The pull link of a pressure gauge has to turn freely on the tube's end piece, yet be fitted by hand late in assembly. Design the fastener that is also its pivot.

The link is 0.46 mm thick with a 2.1 mm eye. The end piece is brass with a flat front face, which is the datum. Its hole begins with a counterbore of 1.65 mm, 0.4 mm deep, followed by an M1.6 x 0.35 thread down to 3.3 mm. The link swings a few degrees, pulls 0.06 N in use and up to 5 N in overload. Play in the eye shows on the pointer, but the link must never be clamped. Order quantity is 40,000 a year.

A plain screw would either clamp the link or work loose, so this one has a shoulder that seats hard on the end piece while the link turns on it. The shoulder is 2.05 mm across, for 0.05 mm of play in the eye. It is 0.76 mm long, 0.3 mm more than the link's thickness.

The head, 3.2 x 0.8 mm, overlaps the eye by 0.55 mm all round and has a 0.5 mm slot for a watchmaker's screwdriver. The shank is 2.6 mm long. Its first 0.4 mm lies in the counterbore, so an unfinished thread there cannot hold the shoulder off its seat, and 2.2 mm engages.

At 40,000 a year it is cold headed from brass wire, then slotted and thread-rolled. The worst pull bends the thread's root by about 5 N x 0.93 mm, or 30 MPa.

CAD program (OpenSCAD, mm):

```openscad
// Link screw.

$fn = 96;

pin_shoulder = [2.05, 0.76];  // diameter and length of shoulder
pin_head = [3.2, 0.8];        // diameter and length of head
pin_crown = 0.3;              // radius of the head's edge
pin_thread = 1.6;
pin_thread_l = 2.6;
pin_slot = [0.5, 0.4];        // width and depth

eps = 0.01;
top = pin_shoulder[1] + pin_head[1];

// A head and the shoulder that the link turns on, over a shank.
module link_pin(shank_d, shank_l) {
    shoulder_r = pin_shoulder[0] / 2;
    head_r = pin_head[0] / 2;

    rotate_extrude()
        polygon(concat(
            [
                [0, -shank_l],
                [shank_d / 2, -shank_l],
                [shank_d / 2, 0],
                [shoulder_r, 0],
                [shoulder_r, pin_shoulder[1]],
                [head_r, pin_shoulder[1]]
            ],
            [for (a = [0 : 5 : 90])
                [head_r - pin_crown + pin_crown * cos(a),
                 top - pin_crown + pin_crown * sin(a)]],
            [[0, top]]
        ));
}

module screw() {
    difference() {
        link_pin(pin_thread, pin_thread_l);
        translate([-pin_head[0], -pin_slot[0] / 2, top - pin_slot[1]])
            cube([2 * pin_head[0], pin_slot[0], pin_slot[1] + eps]);
    }
}

screw();
```
